At the low end of a roadheader's scraper conveyor, one fixed axle carries the chain's return drum and also hinges the conveyor to the loading apron. Measured from the middle to each side, the drum's bushes sit at 70 to 140 mm, the conveyor's side plates at 350 to 369 mm and the apron's walls at 371 to 396 mm, all bored 60.5 mm, and an 80 mm cap with an M20 × 40 bolt, 13 mm of it in the cap, closes each end without clamping the walls. Outside each bush, at 140 to 150 mm, a shaft seal in the drum runs on the axle. A chain jammed on its return run pulls the drum with 54 kN, mud and wet fines surround it, it must come out sideways for repairs, and four are made a year.

The jammed chain decides the strength. Each bush passes 27 kN to a side plate 255 mm further out, which bends the axle with 6.9 kN m. On a diameter of 60.325 mm that is 320 MPa, close to what S355 bears, so I take 42CrMo4 bar.

That diameter is an inch size of bar and leaves 0.175 mm of play in the 60.5 mm bores, enough to slide it out by hand tools. With one diameter from end to end there is little to turn: ground bar, smooth enough for the seals, is sawn to 793.4 mm, chamfered and tapped. Sharp ends would cut the seals' lips as the axle slides in, so each end has a chamfer that takes 2 mm off the radius over a length of 3.5 mm. A 56.3 mm face then enters lips made for 60.3 mm, and 22.2 mm of each wall's bore still lies on the full diameter.

The length is 0.3 mm more than the walls at each side, so the caps tighten on the axle and leave the hinge free. The M20 threads are 36 mm deep, and the bolts use 27 mm of that. The axle is oiled, since paint would fill the fits.

CAD program (CadQuery, mm):

```python
"""Foot axle."""

import cadquery as cq

T25 = 25.4
PITCH = {4: 0.7, 10: 1.5, 12: 1.75, 16: 2, 20: 2.5, 24: 3}
TAP_DRILL = {4: 3.3, 10: 8.5, 12: 10.2, 16: 14, 20: 17.5, 24: 21}
SLOT_HALF = 371
AXLE_D = 60.325
LEAD_IN = (2, 3.5)  # the ends' chamfer, which spares the seals' lips: off the radius, along the axle


def tapped(body, size, face, depth):
    """Blind threads from the middle of the selected face."""
    for d, deep in ((size, depth), (TAP_DRILL[size], depth + 3 * PITCH[size])):
        body = body.faces(face).workplane().hole(d, deep)
    return body


WALL_OUT = SLOT_HALF + T25


def make_foot_axle():
    half, (depth, length) = WALL_OUT + 0.3, LEAD_IN
    r = AXLE_D / 2
    axle = (
        cq.Workplane("XZ")
        .polyline([
            (0, -half),
            (r - depth, -half),
            (r, length - half),
            (r, half - length),
            (r - depth, half),
            (0, half),
        ])
        .close()
        .revolve(360, (0, 0, 0), (0, 1, 0))
    )
    for end in ("<Z", ">Z"):
        axle = tapped(axle, 20, end, 36)
    return axle


result = make_foot_axle()
```
